- Joins two parallel lever arms into a fork that pushes a helicopter's tail-pitch ring on both sides of its shaft. Only the lower arm is driven; this piece makes the upper one follow.
- Datum: the arms' common pivot axis, and the line from it to the ring, 40 mm away.
- The arms' inner faces stand 42.2 mm apart: a 42 mm pivot block plus 0.1 mm of play at each end.
- Each arm has two 3.4 mm holes on that line, 14.5 and 21.5 mm from the pivot.
- Room: between 9 and 27 mm from the pivot. At one end of the stroke the line runs parallel to a wall 7 mm away.
- Load: 85 N at the upper arm's end, 3.4 N m about the pivot, reversing.
- Outdoors; 150 a year.

If the upper arm lags, the ring tilts and binds on its shaft, so the web must resist twist. A solid bar does that well: 14 x 10 mm under 3.4 N m sees about 11 MPa in torsion. A thin bent strip would wind up.

I saw it from 6061 flat bar and face the ends to 42.2 mm, the only close dimension, since it sets the arms' play on their pivots.

Each end has two M3 threads, 8 mm deep and 7 mm apart along the arm. With one screw, the torque would have to come back through the arm's pivot. The 14 mm width runs from 11 to 25 mm from the pivot, inside the room given. The 10 mm thickness leaves nearly 2 mm to the wall at the end of the stroke. It is tumbled and anodised.

The model, in OpenSCAD:

```openscad
// Fork web. Its origin is its own centre, 18 mm from the arms' pivot axis; x lies along the arms, z along the pivot axis.

$fn = 96;
eps = 0.5;

SIDES = [1, -1];
PITCH = 0.5;  // ISO 261, coarse, M3

PLAY = 0.1;
CASE_HALF = 21;
WEB = [14, 10, 2 * (CASE_HALF + PLAY)];
WEB_SCREWS = [-3.5, 3.5];

// Tapped hole, down from the origin along -z
module tapped(size, length, pitch) {
    depth = length + 3 * pitch;
    translate([0, 0, -depth])
        cylinder(d = size - pitch, h = depth + eps);
    translate([0, 0, -length])
        cylinder(d = size, h = length + eps);
}

difference() {
    cube(WEB, center = true);
    for (x = WEB_SCREWS, s = SIDES)
        translate([x, 0, s * WEB[2] / 2])
            rotate([s > 0 ? 0 : 180, 0, 0])
                tapped(3, 8, PITCH);
}
```
